We need 300,000 top covers a year to close a micro servo's gears, mount it and guide its output. Datum: middle of the case, underside; x toward the output, z up, mm. It sits on the middle case at z 15.2 (23.0 x 12.05), round lips 20.7 x 9.75, and takes four 1.0 screws from below at (±10.1, ±4.6), ending at z 18. The bay's mounting face is z 16.2, its 2 mm screws at x ±14. A 1.0 pin at x -0.45 ends at z 24.4. Wheels 9.83 across turn about it and the output axis, x 5.55, up to z 19.25. Above that only a 3.9 pinion and the 9.6 output wheel need room. Its 3.9 shaft passes out; its shoulder is at z 23.5. A 290° recess in that wheel's top, centred toward +x, floor z 21.6, radius 3.1 leaning out 15°, must stop it 95° each way at 0.15 N m.

Above z = 19.25 only a pinion and one wheel need room, so the roof stays at or below 20.9 mm and a two-lobed tower with 0.9 mm walls rises over the pinion and output wheel. Lower down, the side walls are relieved to 5.1 mm radius. That clears the widest wheel by 0.17 mm and leaves 0.9 mm of wall.

It is an ABS moulding. One core forms the 3.95 mm output bearing and the 1.02 mm pin seat together, which fixes their 6.0 mm spacing in a single piece of steel.

The stop is a rib 1.8 mm deep hanging from the ceiling. It spans 100 degrees, because 290 less 190 of travel leaves that. Its outer wall leans with the recess, so it is about 1.1 mm thick at the tip and 1.55 mm at the root, where it is loaded most.

The tabs are 1.6 mm thick and 32 mm over their ends, which leaves about 1 mm of plastic outside each closed hole. The screws form their threads in 0.8 mm pilots.

The model, in build123d:

```python
"""Top cover."""

import math
from typing import NamedTuple
from build123d import *

CASE_L, CASE_W, CASE_R = 23.0, 12.05, 0.5
WALL = 1.1
DRAFT = 0.5
EDGE_R = 0.2
LEAD_IN = 0.2
HIGH_SEAM_Z = 15.2
ROOF_Z, EAVE_Z, SLOPE_X = 20.9, 20.1, -4.5
PANEL_L, PANEL_W, PANEL_R, PANEL_DEPTH, PANEL_X = 5.7, 9.8, 0.3, 0.1, -8.0
TAB_SPAN, TAB_W, TAB_R = 32.0, 10.6, 0.9
TAB_Z, TAB_T = 16.2, 1.6
MOUNT_PITCH, MOUNT_D = 28.0, 2.0  # 9 g servo bay, 2 mm screws
TOWER_Z, BIG_LOBE_R, SMALL_LOBE_R, LOBE_BLEND = 24.6, 5.9, 3.0, 0.3
CROWN_Z, COLLAR_D, PIN_CAP_D = 24.95, 5.5, 2.0
PIP_X, PIP_Z, PIP_D, DIMPLE_D, DIMPLE_DEPTH = 1.65, 24.9, 0.7, 1.2, 0.1
TOWER_WALL, CEILING_T, INSIDE_R = 0.9, 1.0, 0.2
CEILING_Z = TOWER_Z - CEILING_T
WHEEL_ROOM_R = 5.1  # the walls are relieved to this radius
DECK_TOP = HIGH_SEAM_Z
DECK_SINK = 0.2
SCREW_X = 10.1
SCREW_Y = 4.6
BOSS_R = 1.4
SCREW_HOLE_D, PILOT_D = 1.1, 0.8
PIN_D, PIN_L, PIN_Z = 1.0, 12, 12.4
PIN_BOSS_D = 2.0
PIN_PLAY = 0.02
END_PLAY = 0.05
END_CHAMFER = 0.1


class Teeth(NamedTuple):
    module: float
    count: int
    shift: float
    thinned: float

    @property
    def pitch_r(self):
        return self.module * self.count / 2

    @property
    def tip_r(self):
        return self.pitch_r + (ADDENDUM + self.shift) * self.module

    @property
    def root_r(self):
        return self.pitch_r - (ADDENDUM + ROOT_GAP - self.shift) * self.module


BACKLASH = 0.04
ADDENDUM = 1.0
ROOT_GAP = 0.2
STAGES = [(Teeth(m, small, shift, 0), Teeth(m, large, -shift, BACKLASH))
          for m, small, large, shift in ((0.2, 9, 47, 0.25), (0.25, 10, 38, 0.35), (0.3, 9, 31, 0.25), (0.375, 8, 24, 0.2))]
OUTPUT_X = 5.55
PIN_X = OUTPUT_X - sum(gear.pitch_r for gear in STAGES[3])
FIRST_FACE = 0.8
SECOND_FACE = 0.8
THIRD_FACE = 1.7
DECK_GAP, WHEEL_GAPS = 0.2, (0.35, 0.4, 0.3)  # each is 0.1 or more wider than the end float can close
FIRST_Z = DECK_TOP - DECK_SINK + DECK_GAP  # undersides of the wheels
SECOND_Z = FIRST_Z + FIRST_FACE + WHEEL_GAPS[0]
THIRD_Z = SECOND_Z + SECOND_FACE + WHEEL_GAPS[1]
OUTPUT_Z = THIRD_Z + THIRD_FACE + WHEEL_GAPS[2]
PIN_SEAT_Z = 23.4
SPLINE_D = 3.9
SPLINE_TIP_Z = 27.8
JOURNAL_PLAY = 0.05
STOP_ANGLE, STOP_R, STOP_H = 100, 3.05, 1.8  # a rib of the top cover reaches into the wheel's recess, and meets its ends
STOP_LEAN = 15  # rib and recess widen upward, so that the rib and the wheel's rim are each thickest at their root
BOTTOM = (Align.CENTER, Align.CENTER, Align.MIN)
TOP = (Align.CENTER, Align.CENTER, Align.MAX)
CORNERS = [(sx, sy) for sx in (-1, 1) for sy in (-1, 1)]
SCREWS = [(sx * SCREW_X, sy * SCREW_Y) for sx, sy in CORNERS]


def level(z):
    return Plane.XY.offset(z)


def at_height(shapes, z):
    return shapes.filter_by(lambda s: abs(s.bounding_box().min.Z - z) + abs(s.bounding_box().max.Z - z) < 1e-3)


def drafted(outline, height, angle=DRAFT):
    """A level outline extruded up, or down if the height is negative, narrowing by the draft."""
    prisms = []
    for island in outline.faces():
        with BuildPart() as prism:
            extrude(island, abs(height), dir=(0, 0, height))
            draft(prism.faces().filter_by(lambda face: abs(face.normal_at().Z) < 0.1), Plane(island.center(), z_dir=(0, 0, height)), angle)
        prisms.append(prism.part.solid())
    return Part(prisms)


def pocket(outline, depth):
    """A drafted hollow with its floor's corners rounded."""
    with BuildPart() as hollow:
        add(drafted(outline, depth))
        fillet(at_height(hollow.edges(), outline.face().center().Z + depth), INSIDE_R)
    return hollow.part


def case_outline(z):
    with BuildSketch(level(z)) as outline:
        RectangleRounded(CASE_L, CASE_W, CASE_R)
    return outline.sketch


def room_outline(z, relieved=(), boss_r=BOSS_R):
    """The inside of the case between its four screw bosses, relieved round the axes at the given x."""
    with BuildSketch(level(z)) as outline:
        Rectangle(CASE_L - 2 * WALL, CASE_W - 2 * WALL)
        with Locations(*[(sx * (SCREW_X + WALL), sy * (SCREW_Y + WALL)) for sx, sy in CORNERS]):
            side = 2 * (boss_r + WALL)
            RectangleRounded(side, side, boss_r, mode=Mode.SUBTRACT)
        for x in relieved:
            with Locations((x, 0)):
                Circle(WHEEL_ROOM_R)
    return outline.sketch


def tower_outline(z, inset=0.0):
    with BuildSketch(level(z)) as outline:
        with Locations((OUTPUT_X, 0)):
            Circle(BIG_LOBE_R - inset)
        SlotCenterPoint(((PIN_X + OUTPUT_X) / 2, 0), (PIN_X, 0), 2 * (SMALL_LOBE_R - inset))
        fillet(outline.vertices().sort_by_distance((PIN_X + OUTPUT_X / 4, 0))[:2], LOBE_BLEND + inset / 2)
    return outline.sketch


def roof_profile(drop=0.0):
    """All that lies above the roof, seen from the side."""
    fall = (ROOF_Z - EAVE_Z) / (CASE_L / 2 + SLOPE_X)
    with BuildSketch(Plane.XZ) as profile:
        Polygon((-CASE_L, ROOF_Z - drop - fall * (CASE_L + SLOPE_X)), (SLOPE_X, ROOF_Z - drop), (CASE_L, ROOF_Z - drop), (CASE_L, SPLINE_TIP_Z), (-CASE_L, SPLINE_TIP_Z), align=None)
    return profile.sketch


def sector(z, x, inner_r, outer_r, height, angle):
    """A part of a ring, centred on +x, whose outer wall leans out as it rises."""
    top_r = outer_r + height * math.tan(math.radians(STOP_LEAN))
    with BuildPart() as ring:
        with BuildSketch(Plane.XZ.rotated((0, 0, -angle / 2))):
            Polygon((inner_r, 0), (outer_r, 0), (top_r, height), (inner_r, height), align=None)
        revolve(axis=Axis.Z, revolution_arc=angle)
    return Pos(x, 0, z) * ring.part


def make_stop_rib():
    """It carries the output's bearing on down, on the side toward which the teeth push."""
    stop_z = CEILING_Z - STOP_H
    with BuildPart() as rib:
        add(sector(stop_z, OUTPUT_X, (SPLINE_D + JOURNAL_PLAY) / 2, STOP_R, STOP_H + LEAD_IN, STOP_ANGLE))
        chamfer(at_height(rib.edges(), stop_z), END_CHAMFER)
    return rib.part


def make_gear_room():
    """The hollow of the top cover."""
    with BuildPart() as room:
        add(drafted(room_outline(HIGH_SEAM_Z, (PIN_X, OUTPUT_X)), ROOF_Z - HIGH_SEAM_Z))
        extrude(roof_profile(WALL), CASE_W, both=True, mode=Mode.SUBTRACT)
        add(pocket(tower_outline(OUTPUT_Z, TOWER_WALL), CEILING_Z - OUTPUT_Z))
    return room.part


with BuildPart() as cover:
    # shell with its sloped roof
    extrude(case_outline(TAB_Z), ROOF_Z - TAB_Z + WALL, taper=DRAFT)
    extrude(roof_profile(), CASE_W, both=True, mode=Mode.SUBTRACT)
    ridge, *rim = cover.edges().filter_by(lambda edge: edge.bounding_box().min.Z > TAB_Z + TAB_T).sort_by_distance((SLOPE_X, 0, ROOF_Z))
    fillet(rim, EDGE_R)
    extrude(case_outline(HIGH_SEAM_Z), TAB_Z - HIGH_SEAM_Z)
    # label panel
    slope = Vector(CASE_L / 2 + SLOPE_X, 0, ROOF_Z - EAVE_Z).normalized()
    panel = Plane(Vector(SLOPE_X, 0, ROOF_Z) + slope * (PANEL_X - SLOPE_X), x_dir=slope, z_dir=slope.cross(Vector(0, 1, 0)))
    with BuildSketch(panel):
        RectangleRounded(PANEL_L, PANEL_W, PANEL_R)
    extrude(amount=-PANEL_DEPTH, taper=20, mode=Mode.SUBTRACT)
    # mounting tabs
    with BuildSketch(level(TAB_Z)):
        RectangleRounded(TAB_SPAN, TAB_W, TAB_R)
    extrude(amount=TAB_T, taper=2 * DRAFT)
    fillet(at_height(cover.edges(), TAB_Z + TAB_T).filter_by(lambda edge: abs(edge.center().X) > CASE_L / 2 + WALL), EDGE_R / 2)
    with Locations(level(TAB_Z)), GridLocations(MOUNT_PITCH, 0, 2, 1):
        Cylinder(MOUNT_D / 2, TAB_T, align=BOTTOM, mode=Mode.SUBTRACT)
    # gear tower with its collar, the cap over the pin and the gate pip
    add(drafted(tower_outline(ROOF_Z - 2 * EDGE_R), TOWER_Z - ROOF_Z + 2 * EDGE_R))
    fillet(at_height(cover.edges(), TOWER_Z), EDGE_R)
    with Locations((PIP_X, 0, TOWER_Z)):
        Cone(DIMPLE_D / 2 - DIMPLE_DEPTH, DIMPLE_D / 2, DIMPLE_DEPTH, align=TOP, mode=Mode.SUBTRACT)
    with Locations((PIP_X, 0, PIP_Z)):
        Cone((PIP_D + DIMPLE_DEPTH) / 2, PIP_D / 2, PIP_Z - TOWER_Z + DIMPLE_DEPTH, align=TOP)
    with BuildSketch(level(TOWER_Z)):
        with Locations((OUTPUT_X, 0)):
            Circle(COLLAR_D / 2)
        with Locations((PIN_X, 0)):
            Circle(PIN_CAP_D / 2)
    extrude(amount=CROWN_Z - TOWER_Z, taper=10)
    fillet(at_height(cover.edges(), CROWN_Z), EDGE_R)
    # hollow and pin seat
    add(make_gear_room(), mode=Mode.SUBTRACT)
    seat_r = (PIN_D + PIN_PLAY) / 2
    with Locations((PIN_X, 0, PIN_SEAT_Z)):
        Cylinder(PIN_BOSS_D / 2, CEILING_Z - PIN_SEAT_Z, align=BOTTOM)
        Cylinder(seat_r, PIN_Z + PIN_L + END_PLAY - PIN_SEAT_Z, align=BOTTOM, mode=Mode.SUBTRACT)
        Cone(seat_r + END_CHAMFER, seat_r, END_CHAMFER, align=BOTTOM, mode=Mode.SUBTRACT)
    # bearing of the output
    bore_r = (SPLINE_D + JOURNAL_PLAY) / 2
    with Locations((OUTPUT_X, 0, CEILING_Z)):
        Cylinder(bore_r, CROWN_Z - CEILING_Z, align=BOTTOM, mode=Mode.SUBTRACT)
        Cone(bore_r + LEAD_IN, bore_r, LEAD_IN, align=BOTTOM, mode=Mode.SUBTRACT)
    # travel stop
    add(make_stop_rib())
    # pilots of the case screws
    for x, y in SCREWS:
        with Locations((x, y, HIGH_SEAM_Z)):
            Cylinder(PILOT_D / 2, (ROOF_Z if x > 0 else EAVE_Z) - WALL - HIGH_SEAM_Z, align=BOTTOM, mode=Mode.SUBTRACT)
            Cone(SCREW_HOLE_D / 2, PILOT_D / 2, LEAD_IN, align=BOTTOM, mode=Mode.SUBTRACT)

result = cover.part
```
